When a robot's arm works near the ground, kerbs and rubble can strike the elbow beside its gripper box. A skid under the box should meet them first.

- Fixing: the box's flat underside has M3 threads at x −40 and 26 mm, both at y 4, measured from its middle with x toward the fingers. They go right through its 3 mm wall, and the box is sealed against water.
- Elbow: its drum, 100 mm across, sits beside the box, centred on x 33, and hangs 12 mm below the underside.
- Depth: at least 30 mm below the underside, at most 50.
- Length: within 60 mm of the middle, both ways.
- The arm can press it on the ground with 250 N, and drags it along. It must slide over edges.
- It will wear, so it should be cheap and quick to swap.
- 60 a year.

A skid wants slopes and a tough, slippery material. I take a triangular fin of sintered PA12, 12 mm thick, which slides well and costs little to replace.

Its rounded tip hangs about 41 mm below the box, well under the drum's 12. Toward the fingers the lower edge rises at 32 degrees and toward the rear at 35, so that it rides up on an edge it meets either way. The tip's radius is 4 mm and the front corner's 3 mm.

The skid takes the whole length that the brief allows, with its tip at x 0. A shorter one, with its tip at x −26 and its front end at x 40, doesn't guard the elbow: the drum is lowest at x 33, where such a skid reaches down only 10 mm against the drum's 12, so an edge there strikes the drum first. This one reaches down about 22 mm there. The shorter one's rear flank also stands at 65 degrees, and hooks on edges when the arm draws the skid back.

The skid hangs lower than the drum almost up to x 60, ahead of which the drum still hangs up to about 4 mm below the underside. A kerb that high meets the drum's curve before the skid's blunt front end. Loose rubble under the box alone can catch on that end, which is upright for 3 mm. The same slope run out to x 68 would cure both, but the brief ends the skid at x 60, so I leave that choice to the lead engineer.

The fin is solid, as a pocket in its side would save only a few grams and fill with mud. The 250 N press the fin straight against the box, so the screws only locate it and take the drag. They sit in 6.5 mm wells from below, with 5 mm of nylon under the heads. M3 x 8 screws are therefore long enough, and a worn skid comes off with one key. The threads open into the box, so the screws are set in fresh sealant with each new skid.

CAD program (CadQuery, mm):

```python
"""Cable guard. A skid under the gripper box that keeps obstacles off the second elbow."""

import cadquery as cq

GUARD_SCREWS = [(-40, 4), (26, 4)]
SCREW = {2.5: (0.45, 2.9, 4.5, 2.5, 2), 3: (0.5, 3.4, 5.5, 3, 2.5), 4: (0.7, 4.5, 7, 4, 3), 5: (0.8, 5.5, 8.5, 5, 4), 6: (1, 6.6, 10, 6, 5), 8: (1.25, 9, 13, 8, 6)}

y = GUARD_SCREWS[0][1]
guard = (
    cq.Workplane("XZ", origin=(0, y + 6, 0))
    .polyline([(-60, 0), (0, -42), (60, -5), (60, 0)])  # lower than the elbow's drum almost up to its front end
    .close()
    .extrude(12)
)
guard = guard.edges("<Z").fillet(4)
guard = guard.edges("|Y and >X").edges("<Z").fillet(3)

guard = (
    guard.copyWorkplane(cq.Workplane("XY"))
    .pushPoints(GUARD_SCREWS)
    .hole(SCREW[3][1])
)
head_bores = (
    cq.Workplane("XY", origin=(0, 0, -50))
    .pushPoints(GUARD_SCREWS)
    .circle(6.5 / 2)
    .extrude(45)
)
guard = guard.cut(head_bores)

result = guard
```
